We need the palm and five digits of a string-driven left hand, 30 a year, 170 to 210 mm long. Driven knuckles fold 130 degrees, 2,000 times; no digit may fall backward.

Datum: heel, x across, y up, in mm. A polypropylene forearm panel lies behind, up to y 17.

String guides of polypropylene sit on the palm face at (x, y, lean in degrees):
- Pads, 13 to 16 long, each above a joint: thumb (-85, 93, 24); index (-50, 130, 10), (-54, 166, 4); middle (-17, 131, 4), (-23, 164, 6); ring (7, 136, 4), (6, 168, 4); little (33, 121, 1), (34, 150, 3).
- Strips, 50 to 55 long: (-35, 79, 11), (-14, 85, 1), (5, 86, 4).
- Cross guide: x -39 to 32, y 23 to 41.

1 mm strings, with 4.4 mm knots behind the index and middle tips, pull 38 N at stall. The ring tip needs a hole for a later string. A 1.5 mm rubber band opens each digit.

Nine folding joints at 30 hands a year suggest one blank that is its own hinge. I route it from 3 mm twin-wall polypropylene, with the flutes along the fingers for stiffness.

Below each pad a 1 mm slit from the back leaves only palm skin, 0.2 mm thick at knuckles and 0.25 mm at tip creases, so the knuckle folds first. At 130 degrees the knuckle web strains about 0.1 x 2.27 / 1 = 23%, which polypropylene takes by yielding once.

The open slit would let a digit fall back about 20 degrees. Over two flutes it therefore pauses and the back skin is only parted, with a 0.05 mm gap; its edges butt after about 1 degree. Over these flutes the driven knuckles' palm skin keeps its full 0.32 mm and strains up to 0.16 x 2.27 / 1 = 36%, which polypropylene also takes by yielding.

Under every guide, 3 mm holes in the back skin admit a welding tip, so the palm face needs none. Each band end is threaded through two 2 mm eyes, 6 mm apart. The strings pass 2 mm holes that their 4.4 mm knots cannot enter.

The part in CadQuery (millimetres):

```python
"""Hand, with its heel at the origin and its palm face on z = 0. The outline and places listed below have the heel at y = 68."""

import math
import cadquery as cq

SHEET = 3
WALL = 0.32
PITCH = 3.5  # from rib to rib
FLUTE_W = PITCH - WALL
HEEL, HAND_RIB = (0, 68), 0
HAND = [
    (-51, 84, 40), (-24, HEEL[1], 35), (*HEEL, 60), (33, 74, 11), (35, 89, 12), (40, 99, 15), (39, 135, 200), (39, 167, 40),  # heel and far edge
    (44, 189, 40), (43, 212, 60), (39, 228, 2), (27, 228, 1.5), (27, 175, 3.5),  # little finger
    (19, 175, 3.5), (20, 215, 150), (17, 247, 20), (14, 257, 1.5), (-6, 257, 1.5), (-2, 212, 150), (-3, 186, 2),  # ring finger
    (-8, 186, 2), (-7, 218, 5), (-11, 226, 10), (-12, 240, 20), (-15, 252, 2), (-26, 252, 2), (-26, 241, 30), (-29, 218, 40), (-26, 191, 30), (-27, 180, 2),  # middle finger
    (-32, 180, 2), (-33, 198, 4), (-39, 204, 6), (-39, 222, 4), (-47, 238, 20), (-59, 256, 2), (-61, 241, 20), (-59, 224, 30), (-63, 204, 4), (-51, 182, 12),  # index finger
    (-51, 134, 4), (-59, 134, 4), (-66, 143, 12), (-68, 158, 20), (-73, 171, 8), (-87, 175, 15), (-97, 171, 8), (-100, 163, 10), (-86, 131, 60),  # thumb
    (-69, 97, 40),  # ball of the thumb
]
DIGITS = ("thumb", "index", "middle", "ring", "little")
CREASES = {
    "thumb knuckle": ((-86, 131), (-64, 141)),
    "index knuckle": ((-51, 181), (-32, 181)), "index tip crease": ((-60, 222), (-39, 222)),
    "middle knuckle": ((-27, 187), (-7.5, 187)), "middle tip crease": ((-29, 218), (-7, 218)),
    "ring knuckle": ((-3, 189), (20, 189)), "ring tip crease": ((-3, 224), (19, 224)),
    "little knuckle": ((27, 178), (42, 178)), "little tip crease": ((27, 207), (43, 207)),
}
SLIT_W, SLIT_OVERRUN = 1, 1
STOP_FLUTES = {
    "thumb knuckle": (-82, -68), "index knuckle": (-47, -40), "index tip crease": (-54, -44), "middle knuckle": (-23, -16), "middle tip crease": (-23, -12),
    "ring knuckle": (2, 16), "ring tip crease": (2, 16), "little knuckle": (30, 37), "little tip crease": (30, 40),
}
STOP_GAP, POINT_ANGLE = 0.05, 60
POINT_DEPTH = WALL + STOP_GAP / 2 / math.tan(math.radians(POINT_ANGLE / 2))
KNUCKLE_WEB, TIP_WEB = 0.2, 0.25
SCORED = ("thumb knuckle", "middle tip crease")  # thinned by a score on the palm side; the others by their slit
ROOT_LINE, ROOT_LINE_DEPTH = ((-51, 172), (-29, 180.5)), 0.1
PAD_L = 13
STRIP_L = 55
PADS = {
    "thumb tip": (-85, 161, 24), "index base": (-50, 198, 10), "index tip": (-54, 234, 4), "middle base": (-17, 199, 4),
    "middle tip": (-23, 232, 6), "ring base": (7, 204, 4), "little base": (33, 189, 1), "little tip": (34, 218, 3),
}
LONG_PAD = (6, 236, 4)  # on the ring finger's tip
STRIPS = {"index": (-35, 147, 11), "middle": (-14, 153, 1), "ring": (5, 154, 4)}
CROSS_AT = (-33, 98, 0)
WELD_HOLE_D = 3
PAD_WELDS = [(0, side * PAD_L / 4) for side in (-1, 1)]
STRIP_WELDS = [(0, k * STRIP_L / 3) for k in (-1, 0, 1)]
CROSS_WELDS = [(k * 5 * PITCH, k) for k in range(4)]
EYE_D, EYE_PITCH = 2, 6
BAND_ENDS = {
    "thumb": ((-68, 124), (-89, 154)), "index": ((-33, 168), (-51, 228)), "middle": ((-12, 176), (-16, 228)),
    "ring": ((12, 176), (9, 234)), "little": ((33, 168), (37, 213)),
}
STRING_HOLES = {"index": (-54, 243), "middle": (-23, 241), "ring": (2, 247)}  # through the tip above its pad; the string is knotted behind


def middle(a, b):
    return (a[0] + b[0]) / 2, (a[1] + b[1]) / 2


def slant(a, b):
    return math.degrees(math.atan2(b[1] - a[1], b[0] - a[0]))


def about(corners, origin):
    return [(x - origin[0], y - origin[1], *radius) for x, y, *radius in corners]


def on_flute(place, rib=HAND_RIB):
    """The nearest place on the middle of a flute."""
    return rib + (math.floor((place[0] - rib) / PITCH) + 0.5) * PITCH, place[1]


def web(crease):
    return KNUCKLE_WEB if crease.endswith("knuckle") else TIP_WEB


def score_depth(crease):
    return WALL - web(crease) if crease in SCORED else 0


def knife_line(ends, depth):
    """A slit or score about the heel, run out at both ends: its start, its end and its depth."""
    a, b = (cq.Vector(*end) for end in about(ends, HEEL))
    overrun = (b - a).normalized() * SLIT_OVERRUN
    return (a - overrun).toTuple()[:2], (b + overrun).toTuple()[:2], depth


def slit_lengths(crease):
    """A crease's slit in three lengths, which end on the ribs beside its two stops."""
    (x0, y0), (x1, y1), depth = knife_line(CREASES[crease], SHEET - web(crease) - score_depth(crease))
    ribs = [on_flute((x, 0))[0] - HEEL[0] + side * PITCH / 2 for x in STOP_FLUTES[crease] for side in (-1, 1)]
    ends = [(x, y0 + (y1 - y0) * (x - x0) / (x1 - x0)) for x in (x0, *ribs, x1)]
    return [(start, end, depth) for start, end in zip(ends[::2], ends[1::2])]


def eyes(digit, end):
    """The inner and the outer eye of a band, on the palm (end 0) or on the tip (end 1)."""
    x, y = on_flute(BAND_ENDS[digit][end])
    return (x, y), (x, y + (EYE_PITCH if end else -EYE_PITCH))


def welds_under(guide, spots):
    across, up, lean = guide
    place = cq.Location(cq.Vector(across, up, 0), cq.Vector(0, 0, 1), lean)
    return [on_flute((place * cq.Location(cq.Vector(*spot))).toTuple()[0]) for spot in spots]


HAND_SLITS = [length for crease in CREASES for length in slit_lengths(crease)]
HAND_PARTINGS = [knife_line(ends, POINT_DEPTH) for ends in CREASES.values()]
HAND_SCORES = [*[knife_line(CREASES[crease], score_depth(crease)) for crease in SCORED], knife_line(ROOT_LINE, ROOT_LINE_DEPTH)]
HAND_EYES = about([eye for digit in DIGITS for end in (0, 1) for eye in eyes(digit, end)], HEEL)
HAND_STRING_HOLES = about(map(on_flute, STRING_HOLES.values()), HEEL)
HAND_WELD_HOLES = about([spot for guides, spots in (([*PADS.values(), LONG_PAD], PAD_WELDS), (STRIPS.values(), STRIP_WELDS), ([CROSS_AT], CROSS_WELDS))
                         for guide in guides for spot in welds_under(guide, spots)], HEEL)
BACK_SKIN = (0, 0, -SHEET)


def twin_wall(corners, rib):
    """A blank of the sheet, its flutes along y, with a rib at x = rib."""
    outline = cq.Sketch().polygon([c[:2] for c in (*corners, corners[0])])
    for x, y, radius in (c for c in corners if len(c) > 2 and c[2]):
        outline = outline.reset().vertices(cq.NearestToPointSelector((x, y, 0))).fillet(radius)
    blank = cq.Workplane("XY").placeSketch(outline.reset()).extrude(-SHEET)
    box = blank.val().BoundingBox()
    flutes = range(math.floor((box.xmin - rib) / PITCH), math.ceil((box.xmax - rib) / PITCH))
    rooms = (
        cq.Workplane("XY")
        .pushPoints([(rib + (k + 0.5) * PITCH, box.center.y, -SHEET / 2) for k in flutes])
        .box(FLUTE_W, box.ylen + 2, SHEET - 2 * WALL, combine=False)
    )
    return blank.cut(rooms)


def groove(start, end, depth):
    """The room of a slit or score, standing on z = 0."""
    return (
        cq.Workplane("XY")
        .pushPoints([middle(start, end)])
        .slot2D(math.dist(start, end) + SLIT_W, SLIT_W, slant(start, end))
        .extrude(depth)
    )


def parting(start, end, depth):
    """The room of a point's cut, standing on z = 0."""
    half, along = depth * math.tan(math.radians(POINT_ANGLE / 2)), cq.Vector(*end) - cq.Vector(*start)
    return (
        cq.Workplane(cq.Plane(origin=(*start, 0), xDir=(0, 0, 1), normal=along.toTuple()))
        .polyline([(0, -half), (depth, 0), (0, half)])
        .close()
        .extrude(along.Length)
    )


slits = [groove(*slit).translate(BACK_SKIN).val() for slit in HAND_SLITS]
partings = [parting(*line).translate(BACK_SKIN).val() for line in HAND_PARTINGS]
scores = [groove(start, end, depth).translate((0, 0, -depth)).val() for start, end, depth in HAND_SCORES]

hand = twin_wall(about(HAND, HEEL), HAND_RIB)
for places, diameter, depth in ((HAND_WELD_HOLES, WELD_HOLE_D, SHEET / 2), (HAND_EYES, EYE_D, SHEET / 2), (HAND_STRING_HOLES, EYE_D, SHEET)):
    hand = hand.cut(cq.Workplane("XY", origin=BACK_SKIN).pushPoints(places).circle(diameter / 2).extrude(depth))
hand = hand.cut(cq.Workplane("XY").newObject(slits + scores))
hand = hand.cut(cq.Workplane("XY").newObject(partings))

result = hand
```
